The left post of a robot's lift frame carries a rail, a belt and leads, and needs a cover on its outer side, 40 a year. Heights are from the floor, depths outward from the sheet that closes the post's inner side, lengths from the robot's middle. The base's covers end at 383 and the roof starts at 1,658. At the foot it must match a section 168 behind to 168 ahead; at the roof, 168 behind to 34 ahead, both 50.5 deep. A scanner 50 across looks out 102 behind and 514 high, with its window from 64 deep. An emergency stop button needs a 22.3 hole 84 behind, 1,290 high, and takes hard slaps; a rib inside, 30 lower, backs the cover only from 18 ahead of the button's middle forward. A 16 mm push button belongs on the rear wall at 1,217. Six blocks glued inside the front and rear walls take the screws that hold the cover, through the sheet. People lean on it, and it is wiped daily.

At 1,273 long, this cover is too big to print in one piece and too few are needed for an injection mould. It is vacuum-formed in ABS with a 3 mm wall, and the router cuts the outline and holes.

Forming wants walls that lean open. At the top, front and rear walls close in by 4.5 over the 50.5 depth, a draft of 5 degrees. The roof's walls are square at the seam, so as drawn the roof overhangs the cover's corners by up to 2, and a square cover would have no draft. So the roof's designer is asked to lean the roof's front and rear walls in there by the same 4.5, from depth 0 to 50.5, with the same corner radius of 28, before it is made; the cover is drawn to meet that section. The soffit, which butts on the front wall's inside out to a depth of 23.5, must then be trimmed there by up to 2.1. Until the roof is changed, the overhang stands. Toward the foot they slant far more, and the front edge sweeps forward from 34 at 930 high to 168.

A round boss rises 6 round the scanner, to 56.5 deep, which stays 7.5 below its window; the hole is 52 for a scanner of 50. A shallow finger grip, 5 deep, is formed between 1,100 and 1,197 high.

The stop button's hole is in the flat outer face, so its nut seats squarely. The push button's hole is 16.5, drilled square to the rear wall.

The model, in CadQuery:

```python
"""Upright cover left. x runs from the robot's middle, with the cover at negative x: depth 0, the sheet's outer face, is x = -247.52. y points ahead, z up from the floor."""

import math
import cadquery as cq

THIN = 1.52
SKIN = 3  # wall of all covers
SEAM = 1  # gap between covers
BOND = 0.1  # glue line
BASE_TOP = 383
AXLE_Y = -23
ROD_SPAN = 61
LINER_X, ARCH_X, ARCH_SEAM_Z, ARCH_R = 246, 298, 1657, 28
RIM_X = LINER_X + THIN
ARCH_REAR, ARCH_FRONT, ARCH_LEAN = -168, 34, 4.5
UPRIGHT_ROWS = ((360, -104, 126, 168), (420, -104, 126, 168), (500, -104, 118, 157), (565, -104, 102, 136), (650, -104, 66, 88), (750, -104, 44, 55), (840, -104, 33, 39),
                (930, -114, ARCH_FRONT - ARCH_LEAN, ARCH_FRONT), (1060, -143, ARCH_FRONT - ARCH_LEAN, ARCH_FRONT),
                (1190, ARCH_REAR + ARCH_LEAN, ARCH_FRONT - ARCH_LEAN, ARCH_FRONT), (1680, ARCH_REAR + ARCH_LEAN, ARCH_FRONT - ARCH_LEAN, ARCH_FRONT))
POD_Y, POD_Z, POD_X, POD_R, POD_D = -102, 514, 304, 40, 50
GRIP = (18, 5, 1095, 1202)  # of the rounded body that sinks the grip: radius, depth, from, to; at the face the grip ends 5 inside both
STOP_Z = 1290
STOP_HOLE = 22.3
BUTTON_HOLE = 16.5
RELEASE_X = 262
RELEASE_Z = 1217
CORE_Y = AXLE_Y - ROD_SPAN


def arch_section(z, rear_crease, front_crease, front, inset, root):
    """An upright from above: a flat outer face between two slanted walls, which run on inward to x = root."""
    def wall(edge, crease, way, x):
        slope = (crease - edge) / (ARCH_X - RIM_X)
        return x, edge + slope * (x - RIM_X) + way * inset * math.hypot(1, slope), z

    crest = ARCH_X - inset
    section = cq.Wire.makePolygon(
        [wall(ARCH_REAR, rear_crease, 1, root), wall(ARCH_REAR, rear_crease, 1, crest),
         wall(front, front_crease, -1, crest), wall(front, front_crease, -1, root)],
        close=True,
    )
    return section.fillet2D(ARCH_R - inset, [v for v in section.Vertices() if v.X > RIM_X])


def upright_row(z):
    """The row at any height, on a curve through UPRIGHT_ROWS that never overshoots them."""
    rows = UPRIGHT_ROWS
    rates = [[(v - u) / (b[0] - a[0]) for u, v in zip(a, b)] for a, b in zip(rows, rows[1:])]
    slopes = [rates[0], *([2 * p * q / (p + q) if p * q > 0 else 0 for p, q in zip(a, b)] for a, b in zip(rates, rates[1:])), rates[-1]]
    k = max(i for i, row in enumerate(rows[:-1]) if row[0] <= z)
    h = rows[k + 1][0] - rows[k][0]
    t = (z - rows[k][0]) / h
    return [(1 - t) ** 2 * ((1 + 2 * t) * a + t * h * p) + t * t * ((3 - 2 * t) * b + (t - 1) * h * q) for a, b, p, q in zip(rows[k], rows[k + 1], slopes[k], slopes[k + 1])][1:]


def upright_body(inset):
    """The right upright with the boss of its side laser and a finger grip."""
    root = RIM_X - 12 - inset
    heights = range(UPRIGHT_ROWS[0][0], UPRIGHT_ROWS[-1][0] + 1, 40)
    body = cq.Solid.makeLoft([arch_section(z, *upright_row(z), inset, root) for z in heights])

    pod = (
        cq.Workplane("XZ", origin=(0, POD_Y, POD_Z))
        .polyline([(RIM_X, 0), (RIM_X, POD_R + 14 - inset), (POD_X - inset, POD_R - 0.8 * inset), (POD_X - inset, 0)])
        .close()
        .revolve(360, (0, 0, 0), (1, 0, 0))
        .faces(">X").edges().fillet(7 - inset)
    )

    radius, depth, z0, z1 = GRIP
    r, low, high = radius + inset, z0 - inset, z1 + inset
    grip = (
        cq.Workplane("XZ", origin=(ARCH_X + radius - depth, POD_Y, 0))
        .moveTo(0, low)
        .lineTo(1, low)
        .tangentArcPoint((r, low + r - 1), relative=False)
        .lineTo(r, high - r + 1)
        .tangentArcPoint((1, high), relative=False)
        .lineTo(0, high)
        .close()
        .revolve(360, (0, 0, 0), (0, 1, 0))
    )
    return cq.Workplane(obj=body).union(pod).cut(grip)


def upright_shell():
    rim = RIM_X + 2 * BOND
    bottom = BASE_TOP + SEAM
    envelope = cq.Workplane(origin=(rim, -300, bottom)).box(320 - rim, 600, ARCH_SEAM_Z - bottom, centered=False)

    # release button, square to the rear wall
    slope = ARCH_LEAN / (ARCH_X - RIM_X)
    release = cq.Vector(RELEASE_X, ARCH_REAR + slope * (RELEASE_X - RIM_X), RELEASE_Z)
    out = cq.Vector(slope, -1, 0).normalized()
    button = (
        cq.Workplane(cq.Plane(origin=release + out * 4, xDir=(0, 0, 1), normal=out * -1))
        .circle(BUTTON_HOLE / 2)
        .extrude(12)
    )
    return upright_body(0).intersect(envelope).cut(upright_body(SKIN)).cut(button)


def upright_windows():
    """What is routed out of an upright's outer face, in y and z."""
    return (
        cq.Workplane("YZ", origin=(ARCH_X - 10, 0, 0))
        .moveTo(POD_Y, POD_Z).circle(POD_D / 2 + 1)
        .moveTo(CORE_Y, STOP_Z).circle(STOP_HOLE / 2)
        .extrude(320 - (ARCH_X - 10))
    )


part = upright_shell().cut(upright_windows())

result = part.mirror("YZ")
```
